Each side of a tracked slope mower needs a beam that carries the track's three wheels outside the body; that makes 1,000 a year, running in mud and wet grass. From a datum midway between the end wheels' axles and in the wheels' centre plane, the end axles lie at x ±309 and must slide 49 mm in and 15 mm out for track tension, the middle axle is fixed at x 0 and z -15, all use 10 mm bolts, and the wheels are 140 and 110 mm across with 24 mm rims in a 77 mm gap that a separate inner cheek closes. The body's wall stands 90 mm inboard and can be joined between x ±222, the track's guide horns pass at z -50, and on a bank the ground, at z -98, can push up and toward the body with 1,180 N each.

One fold gives the two faces that matter: a top that reaches the body and an outer wall that holds the axles. I use 4 mm S235, laser cut and folded, 690 mm long, with a 72 mm wall. Its lower edge stays 14 mm above the horns.

The end axles get 11 mm slots with centres from x 259 to 324, and the middle one a plain hole. Windows 40 mm wide let the rims rise through the top, 8 mm clear on each side.

The top meets the body over 436 mm and is trimmed back beyond that, where there is no wall to weld to. The sideways push alone gives 1,180 N × 134 mm = 158 N m at this joint, or 136 MPa in the 4 mm plate; the upward push works against it. Between the walls, where the windows weaken the top, the axles and the cheek share the load. The beam is symmetrical end to end, so a half turn makes it fit the other side.

The model, in OpenSCAD:

```openscad
// Track beam. Top and outer wall in one fold; origin midway between the idlers, the outer wall toward -y.

$fn = 96;
eps = 0.01;

SIDES = [-1, 1];  // left, right
PLATE = 4;
CLEAR_10 = 11;  // clearance hole
PLAY = 0.5;
HALF = 300;
TRACK_Y = 390;
CORD_IN = 5;
CORD_OUT = 8;
LUG_H = 15;
IDLER_R = 70;
ROLLER_R = 55;
GROUND = CORD_IN + CORD_OUT + LUG_H;
IDLER_Z = GROUND + IDLER_R;
ROLLER_Z = GROUND + ROLLER_R;
BEAM_H = 72;
BEAM_END = 345;
BEAM_TOP_END = 312;
SLIDE_FROM = 259;
SLIDE_TO = 324;
WINDOW_W = 40;
ROLLER_WINDOW = 144;
IDLER_WINDOW = 182;
BEARING = [20, 47, 14];
BEARING_GAP = 16;
BEAM_GAP = 1.5 * BEARING_GAP + BEARING[2] + PLAY;  // a wheel goes in freely, and its bolts draw the walls onto the spacers

top = BEAM_H / 2;
wall = -BEAM_GAP - PLATE;
reach = TRACK_Y - HALF;
fold = top - 2 * PLATE;

// A slot along x, centred, by its overall length and width.
module slot(length, width) {
    hull()
        for (end = SIDES)
            translate([end * (length - width) / 2, 0])
                circle(d = width);
}

// The section of the bent sheet, from the top's free edge down to mid-wall.
module folded() {
    centre = [wall + 2 * PLATE, fold];
    step = 3.75;
    polygon(concat(
        [[reach, top]],
        [for (a = [90 : step : 180]) centre + 2 * PLATE * [cos(a), sin(a)]],
        [[wall, 0], [wall + PLATE, 0]],
        [for (a = [180 : -step : 90]) centre + PLATE * [cos(a), sin(a)]],
        [[reach, top - PLATE]]
    ));
}

// The outer wall below the fold, with round ends.
module wall_plate() {
    difference() {
        slot(2 * BEAM_END, BEAM_H);
        translate([-BEAM_END, fold - 1])
            square([2 * BEAM_END, BEAM_H]);
    }
}

// The tension slots and the roller's hole, about the idlers' line.
module axle_openings() {
    for (end = SIDES)
        translate([end * (SLIDE_FROM + SLIDE_TO) / 2, 0])
            slot(SLIDE_TO - SLIDE_FROM + CLEAR_10, CLEAR_10);
    translate([0, ROLLER_Z - IDLER_Z])
        circle(d = CLEAR_10);
}

// The wheels' windows and the cut-away corners of the top.
module top_openings() {
    slot(ROLLER_WINDOW, WINDOW_W);
    for (end = SIDES) {
        translate([end * BEAM_TOP_END, 0])
            slot(2 * (BEAM_TOP_END - IDLER_WINDOW), WINDOW_W);
        polygon([
            [end * 218, reach],
            [end * 250, BEAM_GAP + 10],
            [end * BEAM_END, BEAM_GAP + 10],
            [end * BEAM_END, reach + 1],
            [end * 218, reach + 1]
        ]);
    }
}

difference() {
    union() {
        rotate([90, 0, 90])
            linear_extrude(height = 2 * BEAM_TOP_END, center = true)
                folded();
        translate([0, -BEAM_GAP, 0])
            rotate([90, 0, 0])
                linear_extrude(height = PLATE)
                    wall_plate();
    }
    translate([0, -BEAM_GAP + eps, 0])
        rotate([90, 0, 0])
            linear_extrude(height = PLATE + 2 * eps)
                axle_openings();
    translate([0, 0, top - PLATE - eps])
        linear_extrude(height = PLATE + 2 * eps)
            top_openings();
}
```
